A crossbar for two floodlights is bolted by hand to the top of a steel tube, 25 mm outside and 23.4 mm inside, and this part joins them. With the tube's end as datum, a 4 mm rivet crosses the tube 15 mm down; the bar rests above on a flat 15 mm wide, and its M6 bolt reaches 11.4 mm below the bar's underside, tightened with about 1 N m. One of the two 1.5 kg lamps alone, 176 mm off centre, tips the bar with 2.6 N m, users remove the bar for transport and lose loose parts, rain must stay out of the tube, and 50,000 are needed a year.

The bolt needs a steel thread that cannot fall out, so the plug is PA6-GF30 moulded round a standard M6 nut. The nut is enclosed: 3 mm of plastic above it takes the bolt's pull and 2.8 mm below keeps it in.

The flange is as wide as the tube, 25 mm, to give the bar the longest footing. At 1 N m the bolt pulls about 1,000 / (0.2 × 6) = 830 N, and the lamp load needs 2,600 / 12.5 = 208 N, so the bar stays seated.

Below, a 35 mm shank of 23.1 mm carries four ribs, 23.5 mm across, that crush in the bore and stop the plug from rocking. The shank is hollow, which keeps its wall near 2.5 mm. The 4.2 mm rivet hole crosses it 15 mm down. With the 3 mm flange the bolt ends 8.4 mm down, so it clears the rivet by 4.6 mm.

The model, in OpenSCAD:

```openscad
// Mast plug.

$fn = 96;

DRAFT = 0.6;
SLOPE = tan(DRAFT);
M6_HOLE = 6.6;
HEX_AF = 10;
NUT_H = 5.2;
TOP_D = 25;
TUBE_WALL = 0.8;
SPIGOT_GAP = 0.15;  // a side, round a moulding in a raw tube's bore
// ribs that take up this gap
CRUSH_RIBS = 4;
CRUSH_R = 1;
CRUSH_TIGHT = 0.05;
CRUSH_LEAD = 3;
CAP_H = 3;  // the mast plug's flange
// its shank's length and inside radius, and the boss round its nut
CAP_L = 35;
CAP_HOLLOW = 9;
CAP_BOSS_L = 8;
CROSS_DROP = 15;
CROSS_HOLE = 4.2;
BOSS_D = 14.5;
eps = 0.01;

// A (radius, height) profile revolved about Z.
module revolved(profile) {
    rotate_extrude() polygon(profile);
}

// Round ribs with a lead-in, which press a spigot tight in a tube's bore.
module crush_ribs(bore, length) {
    crest = bore + CRUSH_TIGHT;
    root = crest - CRUSH_R;
    for (i = [0 : CRUSH_RIBS - 1])
        rotate([0, 0, (180 + 360 * i) / CRUSH_RIBS])
            translate([root, 0, 0])
                revolved([
                    [0, 1 - length], [CRUSH_R / 3, 1 - length],
                    [CRUSH_R, 1 + CRUSH_LEAD - length], [CRUSH_R, eps], [0, eps]
                ]);
}

bore = TOP_D / 2 - TUBE_WALL;
lean = CAP_L * SLOPE;
shank = bore - SPIGOT_GAP;

difference() {
    union() {
        revolved([
            [0, -CAP_L], [shank, -CAP_L], [shank, 0],
            [TOP_D / 2, 0], [TOP_D / 2, CAP_H], [0, CAP_H]
        ]);
        crush_ribs(bore, CAP_L);
    }

    // The shank is ribbed and hollow; a boss encloses a moulded-in ISO 4032 M6 nut above and below
    revolved([
        [0, CAP_H + eps], [M6_HOLE / 2, CAP_H + eps],
        [M6_HOLE / 2, -CAP_BOSS_L], [BOSS_D / 2, -CAP_BOSS_L],
        [BOSS_D / 2 + CAP_BOSS_L * SLOPE, 0], [CAP_HOLLOW - lean, 0],
        [CAP_HOLLOW, -CAP_L], [CAP_HOLLOW, -CAP_L - eps], [0, -CAP_L - eps]
    ]);
    translate([0, 0, -NUT_H])
        cylinder(h = NUT_H, d = HEX_AF / cos(30), $fn = 6);
    translate([0, 0, -CROSS_DROP])
        rotate([0, 90, 0])
            cylinder(h = TOP_D, d = CROSS_HOLE, center = true);
}
```
